This rod turns the knee of a powered leg from a rocker at the hip. Datum: hip axis, y rearward, z up, thigh hanging, knee straight. Upper pivot (-52, 50), turning about the hip; lower pivot (-67, -331), turning about the knee at (0, -360) through 70°. Each pivot is an 18 mm sleeve between faces 18.2 mm apart. The thigh rod, 22 mm wide on the line from hip to knee, lies in the same plane; below the housing keep 25 mm from it for fingers. Between the knee's cheeks a nose on it, its flat tip 39 mm ahead of the knee's axis and 8 to 16 mm under it, meets the push rod's rear flank at 70° and so stops the knee. The push rod leaves the fixed housing through a slot in its 3 mm wall, which ends ahead of the rod at (-108, 15) outside and (-105, 15) inside. Behind the wall a shutter closes the slot round the rod, its outer face 99.6 mm from the hip axis; outside this face keep 25 mm from the slot's end too.

The rod has a second job: to keep the toes off the frame. A fixed buffer, 25 mm in diameter, stands at (-9, 65). The rod must run against it at 14° of hip flexion with the knee straight, 20° with 10°, 30° with 30° and 40° with 48°.

Loads: 1.5 kN along the rod, 4.6 kN on the buffer, 1.3 kN on the nose. Two per machine, 200 a year.

A bare rod in one plane, with a stop on it, is best cut as one flat outline. I mill it from 7075-T6 plate and anodise it: 15 mm thick, so that two 1.5 mm thrust washers leave 0.2 mm of play in the 18.2 mm, and 22 mm wide. Both eyes have a 16 mm radius and a 20 mm bore for bushes.

The rod has an elbow of 50 mm radius near its head, which sets it up to 13 mm off the line of the pull. At 1.5 kN that costs 1500 × 13 / 1210 + 1500 / 330 = 21 MPa. The nose's 1.3 kN, at most 45 mm above the lower pivot, bends the rod by less than 1300 × 45 / 1210 = 48 MPa.

The elbow holds the rod back from the slot's front end. They come closest at 40° of hip flexion with the knee at 48°. The rod's front flank then leaves the shutter at (-99.1, -9.8), and the inner corner of the slot's end lies 5.9 mm ahead of this point and 24.5 mm above it: √(5.9² + 24.5²) = 25.2 mm, just enough for fingers. To the thigh rod there are at least 27 mm.

The stop is a horn above the upper eye, since its place there depends on hip and knee together. Its flank is an arc of 25 mm radius about a point 5 mm forward of the upper pivot and 30 mm above it, which meets the buffer at the listed angles. The 4.6 kN gives at most 4600 × 30 / 1210 = 114 MPa in the rod.

CAD program (FreeCAD, mm):

```python
"""Push rod, as it lies with a hanging thigh and a straight knee.

The origin is the upper pivot, at (-52, 50) from the hip axis; x runs rearward and y up, and z = 0 is the middle of the thickness.
"""

import FreeCAD as App
import Part
from FreeCAD import Vector
from math import acos, asin, atan2, cos, degrees, hypot, radians, sin

HORN_AT, HORN_R, HORN_TIP = (-5, 30), 25, 44  # its flank's centre from the push rod's head, its radius, and the direction in which it ends
THIGH = 360
LEVER, ARM = (-67, 29), (-52, 50)  # from the knee and from the hip to the push rod's pivots
ROD_W = 22
ROD_T = 15
ROD_EYE = 16
ROD_EDGE = 0.8
ROD_SET, ROD_BEND = (12, -32), 50  # from the push rod's head to its bend
ROD_BUSH = (18, 20, 12)


def polar(r, angle, centre=(0, 0)):
    return centre[0] + r * cos(radians(angle)), centre[1] + r * sin(radians(angle))


def plus(a, b):
    return a[0] + b[0], a[1] + b[1]


def minus(a, b):
    return a[0] - b[0], a[1] - b[1]


PUSH_EYES = [(0, 0), minus(plus(LEVER, (0, -THIGH)), ARM)]


def direction(a, b):
    """Direction from point a to point b."""
    return degrees(atan2(b[1] - a[1], b[0] - a[0]))


def tangent(a, b):
    """Direction of the outward normal of the line that touches circles a and b, going round anticlockwise."""
    (p, r), (q, s) = a, b
    return direction(p, q) - degrees(acos((r - s) / hypot(q[0] - p[0], q[1] - p[1])))


def outline(arcs):
    """Closed wire through arcs (centre, radius, start, end), with straight lines across the gaps."""
    points = [[Vector(*polar(r, angle, centre), 0) for angle in (start, (start + end) / 2, end)]
              for centre, r, start, end in arcs]
    edges = []
    for i, (a, m, b) in enumerate(points):
        edges.append(Part.Arc(a, m, b).toShape())
        following = points[(i + 1) % len(points)][0]
        if b.distanceToPoint(following) > 1e-6:
            edges.append(Part.LineSegment(b, following).toShape())
    return Part.Wire(edges)


def push_rod_plan():
    head, foot = PUSH_EYES
    half = ROD_W / 2
    inside = 8  # radius in the re-entrant corners
    tip_r = 3
    reach = ROD_EYE + inside

    # the rod's two straight runs and the bend between them
    upper = direction(head, ROD_SET)
    lower = direction(ROD_SET, foot)
    bend = polar(ROD_BEND / cos(radians((upper - lower) / 2)), (upper + lower) / 2 - 90, ROD_SET)
    neck = degrees(asin((half + inside) / reach))
    back = lower + 180  # from the foot up the rod

    # the horn's straight side, its rounded tip and the corner between its flank and the eye
    tip = polar(HORN_R, HORN_TIP, HORN_AT)
    side = tangent((tip, 0), (head, ROD_EYE)) + 360
    depth = ROD_EYE - tip_r - HORN_AT[0] * cos(radians(side)) - HORN_AT[1] * sin(radians(side))
    tip_from = side - degrees(acos(depth / (HORN_R - tip_r)))
    tip_at = polar(HORN_R - tip_r, tip_from, HORN_AT)
    d = hypot(*HORN_AT)
    root = direction(head, HORN_AT) - degrees(
        acos((reach ** 2 + d ** 2 - (HORN_R + inside) ** 2) / (2 * reach * d)))
    root_at = polar(reach, root, head)
    flank_from = direction(HORN_AT, root_at)

    return Part.Face(outline([
        (head, ROD_EYE, side, upper - neck + 360),
        (polar(reach, upper - neck, head), inside, upper - neck + 180, upper + 90),
        (bend, ROD_BEND - half, upper + 90, lower + 90),
        (polar(reach, back + neck, foot), inside, lower + 90, lower + neck),
        (foot, ROD_EYE, back + neck, back - neck + 360),
        (polar(reach, back - neck, foot), inside, lower - neck, lower - 90),
        (bend, ROD_BEND + half, lower + 90, upper + 90),
        (polar(reach, upper + neck, head), inside, upper - 90, upper + neck - 180),
        (head, ROD_EYE, upper + neck, root),
        (root_at, inside, root + 180, flank_from + 180),
        (HORN_AT, HORN_R, flank_from, tip_from),
        (tip_at, tip_r, tip_from, side),
    ]))


HOLE_LEAD = 0.4
plan = push_rod_plan()
thick = ROD_T
d = ROD_BUSH[1]
spots = PUSH_EYES
lead = HOLE_LEAD
edge = ROD_EDGE

plan.translate(Vector(0, 0, -thick / 2))
plate = plan.extrude(Vector(0, 0, thick))
plate = plate.makeChamfer(edge, [e for e in plate.Edges if abs(e.CenterOfMass.z) > thick / 2 - 0.01])
for x, y in spots:
    plate = plate.cut(Part.makeCylinder(d / 2, thick + 2, Vector(x, y, -thick / 2 - 1)))
rims = [e for e in plate.Edges
        if isinstance(e.Curve, Part.Circle) and abs(e.Curve.Radius - d / 2) < 1e-4
        and abs(e.CenterOfMass.z) > thick / 2 - 0.01]
plate = plate.makeChamfer(lead, rims)

result = plate
Part.show(result)
```
